We need a spacer for the pivot of a gear pedal, between a fixed shoulder and the nearer of two sealed ball bearings, type 6901. Take that bearing's side face as zero. The shoulder is 6 mm away; it is the end of a 24 mm hexagon, from which an 11.99 mm spigot runs through the bearings.

The bearing's inner ring is 12 mm in the bore and 15.8 mm outside. Outer ring and seal turn with the pedal and must not be touched. The pedal's hub, 32 mm across, projects 1 mm past the bearing towards the shoulder, with a 21 mm opening.

A screw clamps the stack with about 9.4 kN. Road dirt and water should be kept from the bearing as far as possible. Light weight matters. 400 a year.

Only the inner ring may be clamped, so the spacer has a step 15.5 mm across, just under the ring's 15.8 mm. The step is 1.5 mm high. It passes through the hub's opening and leaves 0.5 mm between the turning hub and the flange behind it.

That flange is 28 mm across and 4.5 mm thick. It covers the 21 mm opening and shields the bearing's seal from direct spray. The bore is 12.2 mm, an easy slide on the spigot.

The clamp force bears on the ring between 12.2 and 15.5 mm, 72 mm², so the pressure is 9,400 / 72 = 131 MPa. Aluminium 6061-T6 takes this and saves weight over steel. The part is turned from bar, with a 0.5 mm chamfer on the flange's outer edge, and anodised.

The model, in FreeCAD:

```python
"""Pivot spacer. z = 0 is the flange's face on the fixed shoulder; the step meets the bearing's side face at z = 6."""

import FreeCAD as App
import Part
from FreeCAD import Vector

EDGE = 0.5  # chamfer of turned ends
STEP_D = 15.5  # bears on the inner rings only
SPACER_D, SPACER_T, SPACER_STEP, SPACER_BORE = 28, 4.5, 1.5, 12.2

d = SPACER_D
thickness = SPACER_T
step = SPACER_STEP
bore = SPACER_BORE

washer = Part.makeCylinder(d / 2, thickness)
bottom_edges = [e for e in washer.Edges if e.BoundBox.ZMax < EDGE]
washer = washer.makeChamfer(EDGE, bottom_edges)
washer = washer.fuse(Part.makeCylinder(STEP_D / 2, step, Vector(0, 0, thickness)))
washer = washer.cut(Part.makeCylinder(bore / 2, thickness + step))

result = washer
Part.show(result)
```
